Under a drone's hub hangs a second plate that carries the liquid tank, and spacers join the two.
- Facing surfaces of the plates: 37 mm apart.
- Upper plate: 1.5 mm thick. Lower plate: 3 mm thick. Both have 3.4 mm holes for M3 at each of four places, in line.
- Pull on each spacer in a hard landing: 260 N.
- A pump's casing passes 7.8 mm from the axis of one spacer.
- The lower plate comes off for service, from below, while the upper one stays.
- Corrosive spray.
- Quantity: 2,000 a year.

Each end needs its own M3 screw, so that the lower plate comes off without disturbing the upper one. That makes the part a round post, 37 mm long, tapped at both ends.

A smooth round post would miss one thing: no spanner could hold it. A lower screw that sticks, as it may in this spray, could then turn the post and slacken the upper screw. So I mill two flats at mid-length, 8 mm long and 5.5 mm across, for the spanner that fits M3 nuts. Beside the pump, the spanner goes on from the far side. The post is solid there, and the flats leave 34 mm², more than at the tapped ends. Hold the post by them whenever a lower screw is undone or tightened.

I turn it from 6061-T6 bar, 7 mm in diameter. This leaves 2 mm of metal round the thread and 4.3 mm of air to the pump. At the tapped ends 31 mm² carries 260 N, only 8 MPa, so steel would add nothing but mass.

The threads are 8 mm deep with the tapping drill run 3 mm further, which gives the tap room for chips. An M3 x 8 screw through the thin plate and an M3 x 10 through the thick one each engage about 6.5 to 7 mm, more than two diameters. Both ends have a 0.4 mm chamfer. Anodising protects the post from the spray.

The part in build123d (millimetres):

```python
"""Post."""

from build123d import *

ARM_Z = 320
CLAMP_H = 10.5
THIN = 1.52
LOWER_Z = ARM_Z - CLAMP_H - THIN
CARRIER_TOP = 271
POST_D = 7
POST_TAP = 8
FLATS_W, FLATS_L = 5.5, 8  # for the spanner that fits M3 nuts
POST_L = LOWER_Z - CARRIER_TOP
ON_Z = (Align.CENTER, Align.CENTER, Align.MIN)
FLIP = Rot(180, 0, 0)

with BuildPart() as part:
    Cylinder(POST_D / 2, POST_L, align=ON_Z)
    chamfer(part.edges().filter_by(GeomType.CIRCLE), 0.4)
    with Locations(Pos(0, 0, POST_L), FLIP):
        Hole(3 / 2, POST_TAP)
        Hole(2.5 / 2, POST_TAP + 3)
    with Locations((0, 0, POST_L / 2)), GridLocations(0, FLATS_W + POST_D, 1, 2):
        Box(POST_D, POST_D, FLATS_L, mode=Mode.SUBTRACT)

result = part.part
```
